This is the piston of a hydraulic damper in a prosthetic knee. Oil crosses it by separate ways in the two directions. Heights run up from its lower face.
- Cylinder bore 26 mm; pressure above up to 250 bar; 9 kN passes to the rod.
- Rod: shoulder 16 mm across at 0; a neck 8.6 mm across up to 2 mm, so that oil gets round it at any turn; thread M10 × 1 from there, ending at 5.5 mm; a cross hole of 1.6 mm at 1 mm, in the neck, lets oil into the hollow rod, which delivers it at the top.
- Bending: oil goes down and pushes off a ring valve, 16 to 23 mm across, that lies on the lower face. The valve drags with 6 N and should open below 1.5 bar.
- Straightening: oil from the rod's end goes up, lifting thin shims 15 mm across, held by an M2.5 screw.
- Seals: glide ring in a groove 21.1 × 2.2 mm; guide band in a groove 23 × 2.5 mm.
- 1,500 a year.

Two flows share one 26 mm disc, so I lay them out in rings. Straightening uses twelve 1.5 mm holes on a radius of 6 mm, under the shims. They rise from a small room over the rod's end. Bending uses eight 1.5 mm holes on a radius of 8.9 mm, just outside the shims' edge.

Eight bare holes would give the ring valve only 14 mm² to feel, and 6 N of drag would take over 4 bar. So each pair of holes ends in a kidney-shaped pocket. The four make 52 mm², and the valve opens at about 1.2 bar. A slot 3 mm wide across the lower face leads oil to the rod's cross hole.

The piston is turned from 7075 and hard anodised. It is 11 mm high and 25.7 mm across, so the guide band runs on the bore and the metal doesn't. The 9 kN bears on about 100 mm² of shoulder, roughly 90 MPa. The outer holes leave 0.9 mm under the glide ring's groove.

CAD program (build123d, mm):

```python
"""Piston. Its axis is z, and its lower face lies at z = 59, not at 0."""

import math
from build123d import *

DRILL_POINT = 140
ROD_THREAD = 10
PISTON_LOW, PISTON_TOP, PISTON_D, PISTON_ROOF, PISTON_ROOM_D, PISTON_ROOM, PISTON_INLET = 59, 70, 25.7, 67.5, 13.6, 1.5, (3, 1.5)
PISTON_PORT_R, PISTON_PORT_D, PISTON_PORTS, PISTON_PORT_END = 8.9, 1.5, 8, 60.3
KIDNEY_R, KIDNEY_WIDE, KIDNEY_DEEP = 9.5, 1.5, 2.5  # each pair of ports ends in a kidney; the four give the oil 52 mm2 of the ring valve to push on
GLIDE_Z = 66
GLIDE_ROOT = 21.1
GLIDE_WIDE = 2.2
WEAR_Z = 61.5
WEAR_ROOT = 23
WEAR_WIDE = 2.5
SHIM_SCREW = 2.5
SHIM_PORT_R = 6
SHIM_PORT_D = 1.5
SHIM_PORTS = 12


def sin(degrees):
    return math.sin(math.radians(degrees))


def cos(degrees):
    return math.cos(math.radians(degrees))


def tan(degrees):
    return math.tan(math.radians(degrees))


def outline(plane, *points):
    """A face through points (u, v). A third number rounds that corner, or chamfers it if negative; a fourth is the radius of the arc that leads there."""
    spots, edges, ends = [Vector(p[0], p[1]) for p in points], [], []
    for i, (p, here) in enumerate(zip(points, spots)):
        size = p[2] if len(p) > 2 else 0
        back, on = (spots[i - 1] - here).normalized(), (spots[(i + 1) % len(spots)] - here).normalized()
        half = back.get_angle(on) / 2
        reach = size / tan(half) if size > 0 else -size
        ends.append((here + back * reach, here + on * reach, here + (back + on).normalized() * (size / sin(half) - size) if size > 0 else None))
    for i, (p, (start, end, middle)) in enumerate(zip(points, ends)):
        last = ends[i - 1][1]
        if len(p) > 3:
            chord = start - last
            rise = math.copysign(abs(p[3]) - math.sqrt(p[3] ** 2 - chord.length ** 2 / 4), p[3])
            edges.append(Edge.make_three_point_arc(last, (last + start) / 2 + Vector(chord.Y, -chord.X).normalized() * rise, start))
        elif (start - last).length > 1e-6:
            edges.append(Edge.make_line(last, start))
        if (end - start).length > 1e-6:
            edges.append(Edge.make_line(start, end) if middle is None else Edge.make_three_point_arc(start, middle, end))
    return plane * Face(Wire(edges))


def turning(*points):
    """The half section of a piece turned about z, through points (diameter, z), with corners and arcs as for outline."""
    return outline(Plane.XZ, *[(p[0] / 2, *p[1:]) for p in points])


def hole(at, along, d, depth, point=0):
    """Cuts a hole from at, flat at its end or with a drill point of that angle beyond."""
    tip = d / 2 / tan(point / 2) if point else 0
    add(Solid.revolve(Plane(at, z_dir=along) * turning((0, 0), (d, 0), (d, depth), (0, depth + tip)), 360, Axis(at, along)), mode=Mode.SUBTRACT)


def piston_blank():
    d, grooves = PISTON_D, ((WEAR_Z, WEAR_ROOT, WEAR_WIDE), (GLIDE_Z, GLIDE_ROOT, GLIDE_WIDE))
    with BuildPart() as piston:
        revolve(turning((ROD_THREAD, PISTON_LOW), (d, PISTON_LOW, -0.4), *[p for z, root, wide in grooves for p in ((d, z), (root, z), (root, z + wide), (d, z + wide))], (d, PISTON_TOP, -0.4),
                        (SHIM_SCREW, PISTON_TOP), (SHIM_SCREW, PISTON_ROOF), (PISTON_ROOM_D, PISTON_ROOF), (PISTON_ROOM_D, PISTON_ROOF - PISTON_ROOM), (ROD_THREAD, PISTON_ROOF - PISTON_ROOM)), Axis.Z)
    return piston.part


PISTON_PORT_TURNS = [(k + 0.5) * 360 / PISTON_PORTS for k in range(PISTON_PORTS)]
PISTON_PORT_SPOTS = [(PISTON_PORT_R * cos(a), PISTON_PORT_R * sin(a)) for a in PISTON_PORT_TURNS]
KIDNEYS = [[(KIDNEY_R * cos(a), KIDNEY_R * sin(a)) for a in (start, (start + end) / 2, end)] for start, end in zip(PISTON_PORT_TURNS[::2], PISTON_PORT_TURNS[1::2])]  # three points of each one's arc

with BuildPart() as piston:
    add(piston_blank())
    for x, y in PISTON_PORT_SPOTS:
        hole((x, y, PISTON_TOP), (0, 0, -1), PISTON_PORT_D, PISTON_TOP - PISTON_PORT_END, point=DRILL_POINT)  # flexion
    with BuildSketch(Plane.XY.offset(PISTON_LOW)):
        for arc in KIDNEYS:
            SlotArc(Edge.make_three_point_arc(*arc), KIDNEY_WIDE)
    extrude(amount=KIDNEY_DEEP, mode=Mode.SUBTRACT)
    with Locations((0, 0, PISTON_LOW)):
        Box(PISTON_INLET[0], 2 * PISTON_D, 2 * PISTON_INLET[1], mode=Mode.SUBTRACT)  # the way to the rod's inlet
    for a in range(0, 360, 360 // SHIM_PORTS):
        hole((SHIM_PORT_R * cos(a), SHIM_PORT_R * sin(a), PISTON_TOP), (0, 0, -1), SHIM_PORT_D, PISTON_TOP - PISTON_ROOF)  # extension

result = piston.part
```
